Four of these heat sinks cool the power semiconductors of a 10 kW supply that loses 640 W, so each must shed up to 640 / 4 = 160 W into about 24 m³/h of air, which enters at up to 40 °C and flows along it. Each stands upright on insulating feet, 3 mm above a circuit board, and faces a mirrored one across a midplane; on its outer side, 35 from that plane, sit five TO-247 devices at 34 pitch, with their M3 screws 21.4 above the board. Board screws from below, and an air baffle and a temperature sensor on top, meet it 51 to each side of its middle and 31 from the midplane; there is room for 185 of length, the lid is 75.5 above the board, and 16,000 are needed a year.

The devices want a flat wall and the air wants long, straight gaps, which is the shape an extrusion gives. I use 6063 aluminium, sawn to 180, then drilled and tapped.

The section is 64.8 high and 34 deep, so the fin tips stop 1 short of the midplane. Ten fins of 1.8 leave nine gaps, 5.2 wide and 26 deep. Their walls give about 495 mm x 180 mm = 0.089 m² of surface; the temperature it holds is still to be tested.

The base is 8 thick. That spreads the heat between devices, and leaves 2.5 of metal on both sides of the M3 threads in its edges. These threads are 9 deep, 102 apart, and lie midway between devices.

The device threads sit 14 below mid-height, in line with a gap between fins. At 10 deep they break through the base into that gap, so the tap can run out and the full base carries thread.

CAD program (FreeCAD, mm):

```python
"""Power heat sink. The origin is the middle of its flat face: the board's top lies at z = -35.4, and the midplane at x = 35."""

import FreeCAD as App
import Part
from FreeCAD import Vector

SINK_BASE, SINK_DEPTH, FINS, FIN_T, FIN_PITCH = 8, 34, 10, 1.8, 7  # one profile for all sinks
SINK_H = (FINS - 1) * FIN_PITCH + FIN_T
FACE_TAP, EDGE_TAP = {3: 10, 5: 12}, 9  # depth of the threads in a sink
POWER_SINK = (180, 102, 5)
DEVICE_PITCH = 34
DEVICE_DROP = 2 * FIN_PITCH


def above(pitch, at):
    return [at - Vector(0, pitch / 2, 0), at + Vector(0, pitch / 2, 0)]


def spaced(count, pitch):
    return [(k - (count - 1) / 2) * pitch for k in range(count)]


def holes(spots, d, depth, direction):
    return [Part.makeCylinder(d / 2, depth, spot, direction) for spot in spots]


def sink_profile(length):
    """A comb along y: the flat face lies on x = 0 and the fins point to +x."""
    block = Part.makeBox(SINK_DEPTH, length, SINK_H, Vector(0, -length / 2, -SINK_H / 2))
    r = (FIN_PITCH - FIN_T) / 2
    y = -length / 2
    slots = []
    for z in spaced(FINS - 1, FIN_PITCH):
        low = Vector(SINK_BASE + r, y, z - r)
        high = Vector(SINK_BASE + r, y, z + r)
        root = Part.Arc(low, Vector(SINK_BASE, y, z), high).toShape()
        sides = Part.makePolygon([
            high,
            Vector(SINK_DEPTH + r, y, z + r),
            Vector(SINK_DEPTH + r, y, z - r),
            low,
        ])
        slot = Part.Face(Part.Wire([root] + sides.Edges))
        slots.append(slot.extrude(Vector(0, length, 0)))
    profile = block.cut(slots)
    tips = [
        e for e in profile.Edges
        if e.BoundBox.XMin > SINK_DEPTH - 0.01 and e.BoundBox.YLength > length - 0.01
    ]
    return profile.makeFillet(0.6, tips)


def device_spots(devices):
    return [Vector(0, y, -DEVICE_DROP) for y in spaced(devices, DEVICE_PITCH)]


length, screws, devices = POWER_SINK

taps = holes(device_spots(devices), 3, FACE_TAP[3], Vector(1, 0, 0))
for way in (-1, 1):
    spots = above(screws, Vector(SINK_BASE / 2, 0, way * SINK_H / 2))
    taps += holes(spots, 3, EDGE_TAP, Vector(0, 0, -way))

result = sink_profile(length).cut(taps)
Part.show(result)
```
